Stray light must be kept off a line sensor that watches a wafer's edge. The part you design lies between the sensor and a red filter glass, which is 42.8 x 50 x 1.1 mm and rests on it.

The seat is a flat-bottomed pocket, 44.8 x 52 mm with R2.5 corners. Measure x from the pocket's 52 mm wall nearest the tower, along the 44.8 mm, and y from the middle of the 52 mm. In its floor is a light slot, 31 x 4 mm, centred at x 15.8, y 0. The pixel row below is 28.7 mm long and 0.2 mm wide, on the same centre, but may lie 0.5 mm to either side in y. The edge's shadow moves up to 11 mm either way from that centre.

Height for this part is at most 0.4 mm. Nobody should have to align it on assembly. It sits still, indoors, in red light. 400 a year.

No alignment on assembly means the pocket must locate the part and the opening must swallow the sensor's tolerance. The outline is 44.5 x 51.7 mm with R2.5 corners, leaving 0.15 mm all round.

The slit is 28.7 x 3 mm. A row that is 0.5 mm off centre and 0.2 mm wide reaches 0.6 mm from the middle; the slit reaches 1.5, so 0.9 mm remains for play and slanting rays. It is still narrower than the 4 mm slot in the floor, and so it sets the edge of the light.

Along x the slit is centred at 16.3, half a millimetre past the row's centre. It shades about 0.5 mm of pixels at the tower's end, outside the 11 mm that the shadow uses. The pocket also takes the part turned end for end, which would shade 12.7 mm of pixels, so the end with only 1.8 mm of metal beyond the slit must go toward the tower.

I laser-cut it from 0.3 mm 304 shim and blacken it against reflections. It is bonded to the floor, and the glass is bonded on top.

The part in FreeCAD (millimetres):

```python
"""Slit mask. z = 0 is its underside; x = 0 lies 20.8 mm from the pocket's wall nearest the tower, and x runs away from the tower."""

import FreeCAD as App
import Part
from FreeCAD import Vector

AXIS_X = 240  # the axis that the wafer turns about
WAFER_R = 150  # SEMI M1
LIGHT_X = AXIS_X - WAFER_R
SENSOR_X = 95
OPTIC_X = LIGHT_X - SENSOR_X
GLASS_X = (-19.8, 23)
GLASS_W = 50
GLASS_R = 2
GLASS_PLAY = 1
MASK_T = 0.3
SLIT = (28.7, 3)

play = GLASS_PLAY - 0.15
mask = Part.makeBox(
    GLASS_X[1] - GLASS_X[0] + 2 * play,
    GLASS_W + 2 * play,
    MASK_T,
    Vector(GLASS_X[0] - play, -GLASS_W / 2 - play, 0),
)
corners = [e for e in mask.Edges if e.BoundBox.ZLength > MASK_T / 2]
mask = mask.makeFillet(GLASS_R + 0.5, corners)

slit = Part.makeBox(
    SLIT[0],
    SLIT[1],
    MASK_T + 2,
    Vector(OPTIC_X + 0.5 - SLIT[0] / 2, -SLIT[1] / 2, -1),
)

result = mask.cut(slit)
Part.show(result)
```
